The wrist of a palletizing robot hangs from the forearm, is kept level by a rod, and carries the drive that turns a 300 kg load.

Coordinates from the wrist pivot, in mm: x forward, y left, z up.
- Forearm's nose: y = ±102; it swings from 8° above level to 120° below
- Pivot bearings: 95 across, 23 wide, outer faces at y = ±147; seals 85 across inside them
- Bearing caps: 152 across, on the ears at y = ±152, each with six M8 on a 130 circle
- Rod: 35 pin at x = 469, z = 287, clamping y = 101 to 151; eye beyond, from 156; up to 14 kN
- Reducer, axis at x = 255: seats upward at z = −141, spigot 204, twelve M10 on a 230 circle
- Motor plate: seats upward at z = −86, spigot 164, six M6 on a 183 circle
- Stop pad 70 × 50: centre (367, 63, 216), facing back, 44° upward; two M8, 40 apart along its length
- Two M16 ports, for an air hose and a cable
- 150 a year

Three things must be held together: a fork round the forearm, a drum for the drive and a high lug for the rod. Sand-cast ductile iron does it in one piece. The mould forms the ears' outer faces and one core all that lies between them.

The drum is 256 mm across, which leaves 26 mm of wall round the reducer's spigot and puts the M10 threads in its middle. A 32 mm bridge joins it to both ears.

Only the left ear continues up to the lug. The rod pulls 56 mm beside the lug's middle and would twist a plain plate. So I run a rib from the bridge up to the lug. To save iron, I hollow this ear to 20 mm inside its rims and open a window in it; neither helps against the twist. A block beside the lug backs the stop pad.

The ears' inner faces stand at ±108 mm and clear the nose by 6. Each ear is bored from its own side, with a lip inside on which the seal stops.

The part in FreeCAD (millimetres):

```python
"""Wrist housing."""

import math
import FreeCAD as App
import Part
from FreeCAD import Vector

X, Y, Z = Vector(1, 0, 0), Vector(0, 1, 0), Vector(0, 0, 1)
NEAR, FAR = -1, 1
SIDES = (NEAR, FAR)


def polar(radius, angle):
    return radius * math.cos(math.radians(angle)), radius * math.sin(math.radians(angle))


class Hub(tuple):
    """A circle (u, v, radius) that an outline wraps. The other rows of an outline are corners: (u, v, radius)."""


FOREARM_LENGTH = 1450
CRANK_PIN = polar(560, 177)  # the pin in the forearm's tail, from the elbow
FRONT_LEVER = polar(550, 31.5)
FLANGE_X = 255
FOREARM_RANGE = (-8, 120)
FOREARM_OVERRUN = 5
DRAFT, STOCK, LEAD_IN, THROUGH = 1.3, 3, 1, 0.8
EDGE_BREAK = 0.5  # at the mouths of holes that stay open
CLAMP_HOLE = 8  # the gantry holds a casting by screws through these
PITCH = {3: 0.5, 4: 0.7, 5: 0.8, 6: 1, 8: 1.25, 10: 1.5, 12: 1.75, 16: 2, 20: 2.5}
TAP_DRILL = {3: 2.5, 4: 3.3, 5: 4.2, 6: 5, 8: 6.8, 10: 8.5, 12: 10.2, 16: 14, 20: 17.5}
# tapered roller bearing with the room for its cage, lip seal with the lip that it stops on, cap and its screws
WRIST_PIVOT = {"outside": 95, "width": 23, "cage": 4, "seal_d": 85, "seal_width": 8, "lip_d": 78,
               "cap_d": 152, "cap_flange": 9, "cap_spigot": 5, "screw": 8, "screw_length": 25, "screws": 6, "circle": 130}
ROD_PIVOT_BORE = 35
WRIST_EAR = 152
LUG, LUG_GAP, EYE = 50, 5, 52  # widths at a rod's end
PIN_HEAD_D = 84
PLATE_Y = 213  # near face of the lug that holds the rod's other end, at the elbow
FRONT_ROD_Y = PLATE_Y - LUG_GAP - EYE / 2
WRIST_LUG_Y = FRONT_ROD_Y - EYE / 2 - LUG_GAP - LUG
PAD = (70, 50, 40)
PAD_SCREWS = (-20, 20)
ZERO_PIN = 8  # each axis is zeroed with a gauge pin in two reamed holes
CORD_GROOVE = (4.2, 2.3)
FOREARM_OUTLINE = [Hub((*CRANK_PIN, 62)), (-150, 78, 70), Hub((0, 0, 100)), (160, 104, 130), (1340, -36, 80), Hub((FOREARM_LENGTH, 0, 74)), (75, 293, 1200)]
WRIST_STOP_LEVER = 410
WRIST_STOP_Y = 63
WRIST_FORK, WRIST_WALL = 108, 42
DRUM_D, DRUM_Z, DRUM_LIP = 256, (-141, -64), (164, -86)
WRIST_SIDES = {NEAR: [Hub((0, 0, 79)), (145, -120, 20), (196, -120, 6), (196, -52, 6)],
               FAR: [Hub((0, 0, 79)), (145, -120, 20), (358, -120, 10), Hub((*FRONT_LEVER, 52)), (208, 116, 200)]}
WRIST_RECESS = [(104, -56, 10), (352, -56, 10), (444, 216, 10), (408, 252, 10), (216, 96, 200), (104, 76, 10)]
WRIST_WINDOW = [(236, -20, 14), (312, -20, 14), (350, 104, 22), (310, 122, 22), (236, 50, 14)]
WRIST_CASE_SPIGOT_D = 204
WRIST_CASE_CIRCLE = 230
WRIST_CASE_SCREWS = 12
MOTOR_PLATE_CIRCLE = 183
SLOPE = math.tan(math.radians(DRAFT))


def shift(x, y, z=0):
    return App.Placement(Vector(x, y, z), App.Rotation())


def turn_about(axis, angle):
    return App.Placement(Vector(0, 0, 0), App.Rotation(axis, angle))


def upright(u, v, level):
    return Vector(u, level, v)


def flat(u, v, level):
    return Vector(u, v, level)


def wrap(row):
    return row[2] if isinstance(row, Hub) else 0


def normal(a, b):
    """The outward direction of an outline's straight from row a to row b, in radians."""
    du, dv = b[0] - a[0], b[1] - a[1]
    return math.atan2(dv, du) - math.acos((wrap(a) - wrap(b)) / math.hypot(du, dv))


def flank(a, b, along):
    """A place on that straight, so far from a; its z points outward."""
    return shift(a[0], 0, a[1]) * turn_about(Y, 90 - math.degrees(normal(a, b))) * shift(-along, 0, wrap(a))


def outline(rows, level=0.0, inset=0.0, lay=upright):
    """A wire of straight lines and arcs, anticlockwise through corners and round hubs, drawn in by inset."""
    lines = []
    for a, b in zip(rows, [*rows[1:], rows[0]]):
        outward = normal(a, b)
        lines.append((outward, a[0] * math.cos(outward) + a[1] * math.sin(outward) + wrap(a) - inset))
    arcs = []
    for row, (a, reach_a), (b, reach_b) in zip(rows, [lines[-1], *lines], lines):
        if isinstance(row, Hub):
            turn, r, u, v = (b - a) % math.tau, row[2] - inset, row[0], row[1]
        else:
            turn = (b - a + math.pi) % math.tau - math.pi
            r = max(row[2] - inset, 2) if turn > 0 else -max(row[2] + inset, 2)
            u = ((reach_a - r) * math.sin(b) - (reach_b - r) * math.sin(a)) / math.sin(turn)
            v = ((reach_b - r) * math.cos(a) - (reach_a - r) * math.cos(b)) / math.sin(turn)
        arcs.append([lay(u + r * math.cos(a + k * turn), v + r * math.sin(a + k * turn), level) for k in (0, 0.5, 1)])
    edges = []
    for arc, after in zip(arcs, [*arcs[1:], arcs[0]]):
        edges += [Part.Arc(*arc).toShape(), Part.LineSegment(arc[2], after[0]).toShape()]
    return Part.Wire(edges)


def oblong(width, height, radius, u=0.0, v=0.0):
    """The rows of a rectangle with round corners."""
    return [(u + i * width / 2, v + j * height / 2, radius) for i, j in ((-1, -1), (1, -1), (1, 1), (-1, 1))]


def slab(rows, parting, end, bevel):
    """A cast wall: widest at the parting, drafted away from it, its free edges bevelled."""
    way = math.copysign(1, end - parting)
    sections = [outline(rows, level, abs(level - parting) * SLOPE + edge)
                for level, edge in ((parting, 0), (end - way * bevel, 0), (end, bevel))]
    return Part.makeLoft(sections, True, True)


def recess(rows, mouth, floor, bevel=3.0):
    """A cast pocket that narrows from its mouth to its floor."""
    way = math.copysign(1, mouth - floor)
    sections = [outline(rows, level, (mouth - level) * way * 2 * SLOPE + edge)
                for level, edge in ((mouth + way, 0), (floor + way * bevel, 0), (floor, bevel))]
    return Part.makeLoft(sections, True, True)


def facing(at, way):
    """A place whose z points along way."""
    across = X if abs(way.x) < 0.9 else Y
    return App.Placement(Vector(*at), App.Rotation(across, way.cross(across), way))


def circle_of(place, diameter, count, start=0.0):
    return [place * shift(*polar(diameter / 2, start + k * 360 / count)) for k in range(count)]


def spun(points, place):
    """A solid turned about the z axis of a place, through (diameter, z) points."""
    corners = [Vector(d / 2, 0, z) for d, z in points]
    solid = Part.Face(Part.makePolygon([*corners, corners[0]])).revolve(Vector(0, 0, 0), Z, 360)
    solid.Placement = place
    return solid


class Seat:
    """A machined round face of a casting, with its bores as (diameter, depth).
    rim: the diameter of the boss under it, whose edge is chamfered."""

    def __init__(self, at, way, face, bores=(), rim=0):
        self.place = facing(at, way)
        self.face = face
        self.bores = bores
        self.rim = rim


def boss(seat, length):
    """The drafted boss under a seat, with its machining stock; as wide as the seat's rim."""
    return spun([(0, STOCK), (seat.rim, STOCK), (seat.rim + 2 * SLOPE * (length + STOCK), -length), (0, -length)], seat.place)


def machine(shape, seats):
    """Cuts the seats into a shape."""
    for seat in seats:
        high = 4 * STOCK
        points, level = [(0, high), (seat.face, high), (seat.face, 0)], 0
        points += [(seat.rim + 1, 0), (seat.rim + 1, -LEAD_IN - 0.5), (seat.rim - 2 * LEAD_IN, 0)]
        for k, (d, depth) in enumerate(seat.bores):
            points += [(d, level), (d, -depth)] if k else [(d + 2 * LEAD_IN, level), (d, level - LEAD_IN), (d, -depth)]
            level = -depth
        shape = shape.cut(spun([*points, (0, level)], seat.place))
    return shape


def drilling(place, d, depth, size=0, thread=0, point=0.3, countersunk=False):
    """The tool for a hole that goes in against its place's z. size: of the thread, if it has a length of thread, or of the reamer.
    Threads are plain at their major diameter."""
    wide = thread or depth - 0.5
    mouth = size or d
    upper = [(mouth + 2 * (EDGE_BREAK + 1), 1), (mouth, -EDGE_BREAK)] if countersunk else [(mouth, 1)]
    if size:
        upper += [(size, -wide), (d, -wide)]
    return spun([(0, 1), *upper, (d, -depth), (0, -depth - point * d)], place)


def tapped(places, screw, length):
    return [drilling(at, TAP_DRILL[screw], length + math.ceil(3 * PITCH[screw]), screw, length) for at in places]


def opposite(face):
    """The seat of a stop pad that just touches this face, and the other way round."""
    return face * shift(0, 0, PAD[2]) * turn_about(X, 180)


def lug_seats(u, v, near_face):
    """Both faces of a lug for a rod's pin."""
    face, rim = PIN_HEAD_D + 8, PIN_HEAD_D + 2
    return [Seat((u, near_face, v), -Y, face, rim=rim),
            Seat((u, near_face + LUG, v), Y, face, ((ROD_PIVOT_BORE, LUG + THROUGH),), rim=rim)]


def pivot_bores(pivot, through):
    """The seat for the cup, the seal's seat behind the cage's room, and the lip on which the seal stops."""
    shoulder = pivot["cap_spigot"] + pivot["width"]
    return (pivot["outside"], shoulder), (pivot["seal_d"], shoulder + pivot["cage"] + pivot["seal_width"]), (pivot["lip_d"], through)


def ear_seats(u, v, pivot, ear, inner):
    """The bearing seats in both ears of a fork. The gantry bores each from its own side, and takes the second's zero from the first"""
    return [Seat((u, side * ear, v), Y * side, pivot["cap_d"] + 8, pivot_bores(pivot, ear - inner + 1), rim=pivot["cap_d"] + 2) for side in SIDES]


def cap_holes(seats, pivot):
    places = [at for seat in seats for at in circle_of(seat.place, pivot["circle"], pivot["screws"])]
    return tapped(places, pivot["screw"], pivot["screw_length"] - pivot["cap_flange"] + 3)


WRIST_STOP_FACE = flank(*FOREARM_OUTLINE[5:], WRIST_STOP_LEVER)
WRIST_EARS = ear_seats(0, 0, WRIST_PIVOT, WRIST_EAR, WRIST_FORK)
WRIST_LUG_SEATS = lug_seats(*FRONT_LEVER, WRIST_LUG_Y)
DRUM_SEAT = Seat((FLANGE_X, 0, DRUM_Z[0]), -Z, DRUM_D + 8,
                 ((WRIST_CASE_SPIGOT_D, DRUM_LIP[1] - DRUM_Z[0]),
                  (DRUM_LIP[0] + 2 * CORD_GROOVE[0], DRUM_LIP[1] - DRUM_Z[0] + CORD_GROOVE[1]),
                  (DRUM_LIP[0], DRUM_Z[1] - DRUM_Z[0] + 1)), rim=DRUM_D)
WRIST_PAD = turn_about(Y, FOREARM_RANGE[1] + FOREARM_OVERRUN) * shift(-FOREARM_LENGTH, WRIST_STOP_Y, 0) * opposite(WRIST_STOP_FACE)
DRUM_ZERO = facing((FLANGE_X + DRUM_D / 2, 0, DRUM_Z[0] + 12), X)  # for zeroing the drive: a forked gauge joins it to a hole in the rim of the tool flange, which turns under the reducer
WRIST_SEATS = [*WRIST_EARS, *WRIST_LUG_SEATS, DRUM_SEAT]
WRIST_CASE_HOLES = circle_of(DRUM_SEAT.place, WRIST_CASE_CIRCLE, WRIST_CASE_SCREWS, 15)
MOTOR_PLATE_HOLES = circle_of(facing((FLANGE_X, 0, DRUM_LIP[1]), -Z), MOTOR_PLATE_CIRCLE, 6)
DRUM_NIPPLES = [shift(FLANGE_X, 0, -103) * turn_about(Z, angle) * facing((DRUM_D / 2, 0, 0), X) for angle in (-65, 0)]
TOOL_PORTS = [facing((x, WRIST_FORK + 22, z), -Y) for x, z in ((150, -20), (150, 22))]  # air and signals for the gripper
WRIST_CLAMPS = [(204, 60), (382, 135)]
WRIST_HOLES = [*cap_holes(WRIST_EARS, WRIST_PIVOT), *tapped(WRIST_CASE_HOLES, 10, 22), *tapped(MOTOR_PLATE_HOLES, 6, 12), *tapped(TOOL_PORTS, 16, 24),
               *(drilling(at, TAP_DRILL[6], 30, 6, 10) for at in DRUM_NIPPLES),
               *tapped([WRIST_PAD * shift(x, 0) for x in PAD_SCREWS], 8, 14),
               drilling(DRUM_ZERO, ZERO_PIN - 0.3, 12 + 0.5, ZERO_PIN, countersunk=True)]
WRIST_CLAMP_HOLES = [drilling(facing((u, WRIST_FORK + WRIST_WALL, v), Y), CLAMP_HOLE, 26, countersunk=True) for u, v in WRIST_CLAMPS]


def wrist_body():
    near, far = [slab(WRIST_SIDES[side], side * WRIST_FORK, side * (WRIST_FORK + WRIST_WALL), 3) for side in SIDES]
    far = far.cut(recess(WRIST_RECESS, WRIST_FORK, WRIST_FORK + 22))
    far = far.cut(recess(WRIST_WINDOW, WRIST_FORK + WRIST_WALL, WRIST_FORK + 10, 1))

    high = DRUM_Z[1] - DRUM_Z[0]
    # turned so that the seam runs into the far ear
    drum = spun([(0, STOCK), (DRUM_D, STOCK), (DRUM_D, 4 - high), (DRUM_D - 8, -high), (0, -high)], DRUM_SEAT.place * turn_about(Z, -90))

    # bridge between the ears
    bridge = Part.Face(outline([(98, -WRIST_FORK - 6, 3), (190, -WRIST_FORK - 6, 3), (352, WRIST_FORK + 6, 3), (98, WRIST_FORK + 6, 3)], -116, 0, flat)).extrude(Z * 32)

    # rib up to the lug
    rib = Part.makeLoft([outline(oblong(22, WRIST_FORK + 6 - y, 4, x, (WRIST_FORK + 6 + y) / 2), z, 0, flat)
                         for x, y, z in ((352, 30, -100), (472, WRIST_FORK - 6, 226))], True, True)

    # block for the stop pad
    reach = WRIST_FORK + 26 - WRIST_STOP_Y
    block = Part.makeLoft([outline(oblong(PAD[0] + 4, depth, 4, 0, -depth / 2), y)
                           for y, depth in ((PAD[1] / 2 + 2, 24), (-reach, 48))], True, True)
    block.Placement = WRIST_PAD

    body = near.fuse(far)
    for piece in [*(boss(seat, 8) for seat in WRIST_EARS), *(boss(seat, 10) for seat in WRIST_LUG_SEATS), drum, bridge, rib, block]:
        body = body.fuse(piece)
    return body


housing = machine(wrist_body(), WRIST_SEATS)
housing = housing.cut(WRIST_HOLES + WRIST_CLAMP_HOLES)

result = housing.removeSplitter()
Part.show(result)
```
